This is the left outer skin of a cargo drone's body. Datum: x left from the centre plane, y aft, z up from the ground (mm).
- It meets the right half at x 0, and a 6 thick firewall centred at y 502.
- Inside: payload space 304 wide, z 300–535, y -562 to -55; tank 352 wide, z 266–460, y -46 to 476.
- Wing at x 250: NACA 3414, chord 520, leading edge y -175, z 489, nose up 2°; its chord crosses y 0 at z 483. 16 bushes square to the chord at x 232, and -110 and 232 along the chord from y 0.
- Hatches: y -845 to -226 above z 460, rising 6° aft; y -36 to 272, half width 88–104.
- Leg tangs 20 x 16 enter along x: y -375, top z 288; y 306, top z 296. M6 screws from below at x 46 and 88.
- Ridge studs 8: y -930, -150, -112. Nose tube 6. Static port 5: y -320, z 338. Flank: socket 22 at y -450, switches 6 at y -490, -520.
- Carries half of 1.1 kN from the frames. Spilt petrol drains. 60 a year.

The shell has to be a smooth, light skin that also carries shear between the frames. Two plies of carbon twill in fuel-proof epoxy, 0.5 mm thick, do both. Beside the rear of the main hatch the wall is about 276 mm deep, so 550 N makes only 4 MPa.

It is laid up in a female mould and leaves it sideways. The surface therefore has 2° of draft from the seam, and both hatches and the leg slots are cut along x.

The wing root grows out of the pod's shoulder as part of the same skin and ends flat at x = 250, where the wing butts. That avoids a separate fairing and its joint.

Leg slots are 1.2 mm larger than the tangs. Holes of 11 mm let the heads of the leg screws through, and the bush holes are 17 mm for 16 mm bushes. Three 8 mm holes in the belly drain and air the fuel bay.

CAD program (build123d, mm):

```python
"""Left pod shell."""

import math
from collections import namedtuple
from functools import cache
from build123d import *

GLUE = 0.08  # bond line
RIM = 0.075  # half the bond line between two skins
PLY = 3
Foil = namedtuple("Foil", "x0 y0 chord0 x1 y1 chord1 thick camber")
HALF_SPAN = 2400
ROOT_X = 250
WING_FOIL = Foil(ROOT_X, -175, 520, HALF_SPAN, -25, 260, 0.14, 0.03)  # NACA 3414
WING_Z, INCIDENCE = 483, 2
SKIN = 0.3
TRAILING_EDGE = 2 * (SKIN + RIM)
ROOT_PINS = ((-110, 8), (232, 9))
PIN_BLOCK = (30, 28, 24)
BUSH_D = 16
POD_ROWS = ((-975, 0, 360, 360, 360, 2.3, 2.4), (-940, 76, 313, 364, 422, 2.4, 2.6), (-850, 150, 283, 380, 493, 2.6, 3), (-700, 191, 263, 402, 554, 2.7, 3.2), (-500, 201, 253, 425, 587, 2.7, 3.2),
            (-250, 198, 249, 440, 587, 2.7, 3.2), (0, 194, 249, 440, 573, 2.7, 3.2), (250, 185, 256, 432, 549, 2.7, 3.2), (530, 143, 318, 420, 503, 2.5, 2.8))
POD_END, POD_WALL = 506, 0.5  # two plies of carbon twill in fuel-proof epoxy
POD_DRAFT, BOOM_DRAFT = 2, 3.5  # a faint ridge along the seams of pod and booms
FAIRING_SPREAD, FAIRING_TAIL, FAIRING_RUN_OUT = (58, 45, 25, 42), 3.6, 10  # on the pod: ahead, aft, up, down; extra half thickness at the trailing edge
HATCH_ENDS, HATCH_CORNER, SILL_Z, SILL_SLOPE = (-845, -226), 10, 460, 6  # the main hatch's side edges rise aft from SILL_Z
SERVICE_HATCH = ((-36, 88), (272, 104))  # y, half width
SILL_GAP = 0.9
VENTS, VENT_D = ((30, -40), (30, 345), (30, 455)), 8  # they drain and air the fuel bay, on each side of the belly's seam
NOSE_ANTENNA_Y, ROD_ANTENNA_Y, TOP_ANTENNA_Y, FILLER_Y = -930, -150, -112, -6
STUD_D = 8
PITOT_D = 6
STATIC_AT, STATIC_PORT = (-320, 338), (20, 5, 9)  # y and z on each flank, where the pressure is within 2% of the dynamic pressure from still air's at -1 to 7 deg; disc, shank, depth
ARMING_Y = -450
ARMING_D = 22
SWITCHES_Y = (-490, -520)
Leg = namedtuple("Leg", "y top")  # its station, and the top of its tang in the pod
FRONT_LEG, REAR_LEG = Leg(-375, 288), Leg(306, 296)
LEG_W = 20
LEG_DEPTHS = (16, 12)
LEG_SCREWS_X = (46, 88)
LEG_PLAY = 1.2
KEY_HOLE = 11
CUT, KEEP = Mode.SUBTRACT, Mode.INTERSECT
UPPER, LOWER = 1, -1


def place(origin, z=(0, 0, 1), x=None):
    return Plane(origin=origin, x_dir=x, z_dir=z).location


def point(spot, x=0, y=0, z=0):
    return (spot * Pos(x, y, z)).position


def solve(miss, low, high):
    """Where miss changes its sign."""
    rising = miss(high) > 0
    for _ in range(32):
        middle = (low + high) / 2
        low, high = (low, middle) if (miss(middle) > 0) == rising else (middle, high)
    return middle


def between(rows, at):
    """The row at `at`, on curves that pass through the given rows and never overshoot them."""
    def slope(j, i):
        a, b, c = rows[max(j - 1, 0)], rows[j], rows[min(j + 1, len(rows) - 1)]
        if a is b or b is c:
            return (c[i] - a[i]) / (c[0] - a[0])
        p, q = (b[i] - a[i]) / (b[0] - a[0]), (c[i] - b[i]) / (c[0] - b[0])
        return 2 * p * q / (p + q) if p * q > 0 else 0

    k = min(max(sum(row[0] <= at for row in rows) - 1, 0), len(rows) - 2)
    a, b = rows[k], rows[k + 1]
    h = b[0] - a[0]
    t = (at - a[0]) / h
    return [(1 + 2 * t) * (1 - t) ** 2 * a[i] + t * (1 - t) ** 2 * h * slope(k, i) + t * t * (3 - 2 * t) * b[i] + t * t * (t - 1) * h * slope(k + 1, i) for i in range(1, len(a))]


def curve(points, ends=None):
    return Edge.make_spline(points, ends, parameters=list(range(len(points))), scale=False)


def closed(*edges):
    """A wire of these curves, with a straight line wherever one ends short of the next."""
    gaps = [Edge.make_line(a @ 1, b @ 0) for a, b in zip(edges, (*edges[1:], edges[0])) if (a @ 1 - b @ 0).length > 1e-4]
    return Wire([*edges, *gaps])


def windows(spots, wide, high, radius=0, mode=CUT):
    """Rectangles in the sketch in hand."""
    with Locations(*spots):
        RectangleRounded(wide, high, radius, mode=mode) if radius else Rectangle(wide, high, mode=mode)


def chord_at(foil, x):
    share = (x - foil.x0) / (foil.x1 - foil.x0)
    return foil.y0 + share * (foil.y1 - foil.y0), foil.chord0 + share * (foil.chord1 - foil.chord0)


def foil_z(foil, chord, s, side):
    """NACA four-digit section at the share s of the chord."""
    half = 5 * foil.thick * (0.2969 * math.sqrt(s) - 0.126 * s - 0.3516 * s ** 2 + 0.2843 * s ** 3 - 0.1036 * s ** 4)
    arch = foil.camber * (1 - ((s - 0.4) / (0.4 if s < 0.4 else 0.6)) ** 2)
    return chord * (arch + side * half) + side * TRAILING_EDGE / 2 * s


def foil_slope(foil, chord, s, side):
    return (foil_z(foil, chord, s + 1e-5, side) - foil_z(foil, chord, s - 1e-5, side)) / (2e-5 * chord)


def skin_z(foil, x, y, side, inset=0):
    nose, chord = chord_at(foil, x)
    s = (y - nose) / chord
    return foil_z(foil, chord, s, side) - side * inset * math.hypot(1, foil_slope(foil, chord, s, side))


@cache
def by_root(rows):
    return [(math.sqrt(row[0] - rows[0][0]), *row[1:]) for row in rows]


def hull_point(rows, y, turn):
    """A point of the left half; turn runs from -90 at the keel to 90 on top."""
    is_pod = rows is POD_ROWS
    half, bottom, widest, top, above, below = between(by_root(rows), math.sqrt(y - rows[0][0])) if is_pod else between(rows, y)
    c, s = math.cos(math.radians(turn)), math.sin(math.radians(turn))
    full, high = (above, top - widest) if s > 0 else (below, widest - bottom)
    s *= (top - bottom) / 2 / high
    r = (abs(c) ** full + abs(s) ** full) ** (-1 / full)
    wide, tall, lean = half * r * c, high * r * s, math.tan(math.radians(POD_DRAFT if is_pod else BOOM_DRAFT))
    return Vector(wide, y, widest + tall - lean * wide * r * s) if is_pod else Vector(wide - lean * abs(tall) * r * c, y, widest + tall)


def hull_spot(rows, y, turn, inset=0):
    """The point at y that lies `inset` under the surface, and the way out there."""
    start = y - inset * (y < rows[0][0] + 20)
    for _ in range(4 if inset else 1):
        p = hull_point(rows, start, turn)
        out = (hull_point(rows, start + 0.002, turn) - p).cross(hull_point(rows, start, turn + 0.01) - hull_point(rows, start, turn - 0.01)).normalized()
        start = max(y + out.Y * inset, rows[0][0] + 0.01)
    p -= out * inset
    return Vector(p.X * (abs(turn) < 90), y, p.Z), out


TURNS = [-90 + 7.5 * k for k in range(25)]


def ring(points):
    return Wire([curve(points), curve([Vector(-p.X, p.Y, p.Z) for p in reversed(points)])])


@cache
def hull_ring(rows, y, inset):
    return ring([hull_spot(rows, y, turn, inset)[0] for turn in TURNS])


def pod_top(x, y, inset=0):
    """A place on top of the pod, with z pointing out."""
    spot, out = hull_spot(POD_ROWS, y, solve(lambda turn: hull_point(POD_ROWS, y, turn).X - abs(x), 0, 90) if x else 90)
    out = Vector(math.copysign(out.X, x) if x else 0, out.Y, out.Z).normalized()
    return place(Vector(x, y, spot.Z) - out * inset, out, Vector(0, 1, 0).cross(out))


def pod_side(y, z=None):
    """A place on the left flank, on its widest line or at z."""
    spot, out = hull_spot(POD_ROWS, y, solve(lambda turn: hull_point(POD_ROWS, y, turn).Z - z, -90, 90) if z else 0)
    return place(spot, out, Vector(0, 0, 1).cross(out))


@cache
def pod_body(inset):
    """The pod `inset` under its surface; it runs a little past the firewall."""
    nose, count = POD_ROWS[0][0] + inset, 42
    stations = [nose + (POD_END + 18 - nose) * (math.hypot(k / count, 0.2) - 0.2) / (math.hypot(1, 0.2) - 0.2) for k in range(1, count + 1)]
    return Solid.make_loft([Vertex(0, nose, POD_ROWS[0][2]), *(hull_ring(POD_ROWS, y, inset) for y in stations)])


def pod_half_width(y, z):
    return hull_point(POD_ROWS, y, solve(lambda turn: hull_point(POD_ROWS, y, turn).Z - z, -90, 90)).X


def fairing_point(t, u):
    """t runs from the wing's root to just under the pod's surface; u from -1 at the lower trailing edge round the nose to 1, and on round the tail to 1.5."""
    ahead, aft, up, down = (size * t * (0.55 + 0.45 * t) for size in FAIRING_SPREAD)
    s, side = 1 - math.cos(min(abs(u), 1) * math.pi / 2), math.copysign(1, u)
    upper, lower = (foil_z(WING_FOIL, WING_FOIL.chord0, s, face) + face * (swell * (1.5 * math.sqrt(s) * (1 - s) + s) + FAIRING_TAIL * s ** 6) for face, swell in ((UPPER, up), (LOWER, down)))
    y, z = WING_FOIL.y0 - ahead + s * (WING_FOIL.chord0 + ahead + aft), upper if side > 0 else lower
    if abs(u) > 1:
        turn = (abs(u) - 1) * math.pi
        y, z = y + 0.45 * (upper - lower) * math.sin(turn), (upper + lower) / 2 + side * (upper - lower) / 2 * math.cos(turn)
    p = point(WING, 0, y, z)
    wall, fade = pod_half_width(p.Y, p.Z), 1 - t
    return Vector(wall + (ROOT_X + FAIRING_RUN_OUT - wall - 6) * fade ** 3 + 9 * fade - 3, p.Y, p.Z)


@cache
def fairing_spot(t, u):
    p, step = fairing_point(t, u), 0.04 if abs(u) >= 1 else 0.001
    wrapped = lambda v: v - 3 if v > 1.5 else v
    along, around = fairing_point(t + 0.001, u) - p, fairing_point(t, wrapped(u + step)) - fairing_point(t, u - step)
    return p, around.cross(along).normalized()


@cache
def fairing_body(inset):
    """The wing root that grows out of the pod's left shoulder; it runs a little past the root."""
    def section(t, squash=lambda p: p):
        at = lambda u: squash(fairing_spot(t, u)[0] - fairing_spot(t, u)[1] * inset)
        return Wire([curve([at(k / 16) for k in range(-16, 17)]), curve([at(u) for u in (1, 1.125, 1.25, 1.375, 1.5, -1.375, -1.25, -1.125, -1)])])

    sections = [section(0, lambda p: Vector(ROOT_X + FAIRING_RUN_OUT, p.Y, p.Z)), *(section(k / 10) for k in range(1, 11))]
    buried = section(1, lambda p: Vector(20, p.Y, 0.5 * (p.Z + WING_Z - 30)))
    return Solid(Shell([Face(sections[0]), *Shell.make_loft(sections).faces(), *Shell.make_loft([sections[-1], buried], ruled=True).faces(), Face(buried)]))


WING = Pos(0, 0, WING_Z) * Rot(-INCIDENCE, 0, 0)
FLIPPED = Rot(180, 0, 0)
POD_RIB_X = ROOT_X - PLY / 2
ROOT_LOCKS = [WING * Pos(POD_RIB_X - (PLY + PIN_BLOCK[0]) / 2, *at) for at in ROOT_PINS]


def sill_z(y):
    return SILL_Z + (y - HATCH_ENDS[0]) * math.tan(math.radians(SILL_SLOPE))


def service_half(y):
    (y0, half0), (y1, half1) = SERVICE_HATCH
    return half0 + (half1 - half0) * (y - y0) / (y1 - y0)


PAD_SPOTS = [pod_top(0, y) for y in (NOSE_ANTENNA_Y, TOP_ANTENNA_Y, ROD_ANTENNA_Y, FILLER_Y)]
LEGS = (FRONT_LEG, REAR_LEG)
SWITCH_HOLES = [(pod_side(ARMING_Y), ARMING_D + 0.2), *((pod_side(y), 6.2) for y in SWITCHES_Y)]


def pod_holes(left):
    """Holes in the left half, or those that the right half mirrors: (a place on the surface, z out; diameter)."""
    belly = [*((x, leg.y, KEY_HOLE) for leg in LEGS for x in LEG_SCREWS_X), *((x, y, VENT_D) for x, y in VENTS)]
    under = lambda x, y: hull_point(POD_ROWS, y, solve(lambda turn: hull_point(POD_ROWS, y, turn).X - x, -90, 0))
    return [*((lock * Pos(0, 0, skin_z(WING_FOIL, ROOT_X, y, UPPER) + 2 - z), BUSH_D + 1) for lock, (y, z) in zip(ROOT_LOCKS, ROOT_PINS)),
            *((Pos(under(x, y)) * FLIPPED, d) for x, y, d in belly),
            *((spot, STUD_D + 1) for spot in PAD_SPOTS[:3]),
            (place((0, POD_ROWS[0][0], POD_ROWS[0][2]), (0, -1, 0)), PITOT_D + 0.5),
            (pod_side(*STATIC_AT), STATIC_PORT[1] + 0.2),
            *(SWITCH_HOLES if left else [])]


def pod_openings(grow=0):
    """For the two hatches and the legs' tangs. All are cut along x, the way that the shell leaves its mould, so that the service hatch lies in a shallow bevel."""
    (front, _), (rear, _) = SERVICE_HATCH
    stations = [front - grow + (rear - front + 2 * grow) * k / 6 for k in range(7)]
    with BuildPart() as part:
        with BuildSketch(Plane.YZ) as side:
            add(Face(closed(Edge.make_spline([(y, inside_z(service_half(y), y, UPPER) - grow) for y in stations]), Edge.make_line((rear + grow, 700), (front - grow, 700)))))
            fillet(side.vertices(), 3)
            windows([(leg.y, leg.top - LEG_DEPTHS[0] / 2) for leg in LEGS], *(size + LEG_PLAY + 2 * grow for size in (LEG_W, LEG_DEPTHS[0])), 2, Mode.ADD)
        extrude(amount=2 * ROOT_X, both=True)
    return [over_sill(grow, SILL_GAP + grow), *part.solids()]


@cache
def pod_half():
    """The left half with its wing root, before it is drilled."""
    rooms = [pod_body(POD_WALL), fairing_body(POD_WALL), *pod_openings()]
    with BuildPart() as part:
        add(pod_body(0))
        add(fairing_body(0))
        with Locations((RIM, POD_END, 0)):
            Box(ROOT_X - RIM, 1600, 800, align=(Align.MIN, Align.MAX, Align.MIN), mode=KEEP)
        for room in rooms:
            add(room, mode=CUT)
    return part.part


LIP_INSET = POD_WALL + GLUE


def over_sill(longer, lower, corner=HATCH_CORNER):
    """The room above the main hatch's sill, grown past its ends and downward."""
    front, rear = HATCH_ENDS[0] - longer, HATCH_ENDS[1] + longer
    with BuildPart() as part:
        with BuildSketch(Plane.YZ) as side:
            Polygon((front, sill_z(front) - lower), (rear, sill_z(rear) - lower), (rear, 700), (front, 700), align=None)
            fillet(side.vertices(), corner)
        extrude(amount=2 * ROOT_X, both=True)
    return part.part


@cache
def inside_z(x, y, side=LOWER):
    """The belly or the spine from inside, a bond line off the shell."""
    turn = solve(lambda turn: hull_spot(POD_ROWS, y, turn, LIP_INSET)[0].X - x, 0, 90 * side) if x else 90 * side
    return hull_spot(POD_ROWS, y, turn, LIP_INSET)[0].Z


half = pod_half()
spots = pod_holes(True)

with BuildPart() as part:
    add(half)
    for spot, d in spots:
        with Locations(spot):
            Cylinder(d / 2, 14, mode=CUT)

result = part.part
```
